Between motor and wheel of a floor robot, an idler on a fixed 2 mm steel pin takes a 4:1 reduction from an acetal pinion (12 teeth, module 0.5, shift +0.3, 15.0 mm away) and drives an acetal gear (44 teeth, module 0.7, shift −0.3, 19.6 mm away). Above the case's thrust face, the pinion's teeth span 0.2 to 4.6 mm, the driven gear's 6.7 to 10.5 mm, and the cover lies at 11.2 mm, while the case wall leaves a radius of 12.8 mm, but only 12.5 mm level with the thrust face, where it is rounded into the floor. It runs greased at 1,175 rpm, sees 0.06 N m when the wheel stalls, and is needed 200,000 times a year.

Both mating gears are acetal, so this one is nylon: unlike plastics wear each other less. Wheel and pinion are one moulding, which leaves no joint to slip.

- **Wheel:** 48 teeth, module 0.5, 4 mm wide, shift −0.3. Its tip radius of 12.3 mm clears the wall by about 0.5 mm, and the rounding at the wall's foot by 0.2 mm when the gear lies on the thrust face. A 2 mm web matches the 2 mm rim; the hub stays thicker, at 4.2 mm, and may sink.
- **Pinion:** 12 teeth, module 0.7, shift +0.3 against undercut. It runs on to near the cover and, with the wheel, fills 10.7 of the 11.2 mm, so no spacer is needed.
- **Strength:** 0.06 N m at 4.2 mm radius is 14 N; over the 3.8 mm mesh, 14/(3.8 x 0.7 x 0.3) = 18 MPa.
- **Fit:** a 2.12 mm bore, and teeth thinned by 0.08 module, since nylon swells with damp.

A pin gate in the wheel's rim keeps its scar off the teeth.

CAD program (FreeCAD, mm):

```python
"""First gear. The case's thrust face lies at z = 2.3, and the cover at z = 13.5."""

import FreeCAD as App
import Part
from FreeCAD import Vector
from math import acos, cos, degrees, pi, radians, sin, tan

GEAR_PIN_D = 2
GEAR_PLAY = 0.12
SHIFT, BACKLASH = 0.3, 0.16  # in modules; pinions are shifted out, wheels in
WHEEL_STAGES = ((0.5, 12, 48), (0.7, 12, 44), (0.8, 12, 44))  # module, pinion, wheel: 53.8 to 1
ARM_RIM = 13.5
ARM_LOW = 2.5


def polar(r, angle):
    return Vector(r * cos(radians(angle)), r * sin(radians(angle)), 0)


def profile(*points):
    """A closed outline. A point in a list of its own is one that an arc passes through."""
    edges, last, via = [], points[0], None
    for point in (*points[1:], points[0]):
        if isinstance(point, list):
            via = point[0]
            continue
        edges.append(Part.Arc(last, via, point).toShape() if via is not None else Part.makeLine(last, point))
        last, via = point, None
    return Part.Face(Part.Wire(edges))


def teeth(module, count, shift):
    """An involute spur gear of 20 degrees, with a tooth on +x."""
    pitch, pressure = module * count / 2, radians(20)
    base, root, tip = pitch * cos(pressure), pitch - module * (1.25 - shift), pitch + module * (0.95 + shift)

    def half(r):
        at = acos(min(base / r, 1))
        return degrees((pi / 2 + 2 * shift * tan(pressure) - BACKLASH / 2) / count + tan(pressure) - pressure - tan(at) + at)

    points, middle = [], pitch + module * shift
    for k in range(count):
        a = 360 * k / count
        points += [polar(root, a - half(root)), [polar(middle, a - half(middle))], polar(tip, a - half(tip))]
        points += [polar(tip, a + half(tip)), [polar(middle, a + half(middle))], polar(root, a + half(root))]
    return profile(*points)


def pad(outline, z0, z1):
    """A straight extrusion between two levels."""
    return outline.translated(Vector(0, 0, z0)).extrude(Vector(0, 0, z1 - z0))


def bore(d, z0, z1, lead):
    """A straight hole with a lead-in at the mouth z0."""
    hole = Part.makeCylinder(d / 2, z1 - z0, Vector(0, 0, z0))
    mouth = Part.makeCone(d / 2 + lead, d / 2, lead, Vector(0, 0, z0))
    return hole.fuse(mouth)


def dished_wheel(stage, z0, z1, hub_r, web=2):
    """A toothed rim on a web in the middle."""
    module, _, count = stage
    wheel = pad(teeth(module, count, -SHIFT), z0, z1)
    rim_r, deep = module * (count / 2 - 1.6) - 2, (z1 - z0 - web) / 2
    for face, way in ((z0, 1), (z1, -1)):
        base, axis = Vector(0, 0, face), Vector(0, 0, way)
        dish = Part.makeCone(rim_r, rim_r - 0.3, deep, base, axis)
        hub = Part.makeCone(hub_r, hub_r + 0.3, deep, base, axis)
        wheel = wheel.cut(dish.cut(hub))
    return wheel


def cluster(driven, driving, wheel_z, pinion_z):
    """A wheel and the next stage's pinion in one moulding; it turns on a steel pin."""
    ends = (*wheel_z, *pinion_z)
    wheel = dished_wheel(driven, *wheel_z, driving[0] * (driving[1] / 2 + 1.5))
    pinion = pad(teeth(driving[0], driving[1], SHIFT), *pinion_z)
    gear = wheel.fuse(pinion).removeSplitter()
    return gear.cut(bore(GEAR_PIN_D + GEAR_PLAY, min(ends), max(ends), lead=0.3))


def make_first_gear():
    return cluster(*WHEEL_STAGES[:2], (ARM_LOW, ARM_LOW + 4), (ARM_LOW + 4, ARM_RIM - 0.3))


result = make_first_gear()
Part.show(result)
```
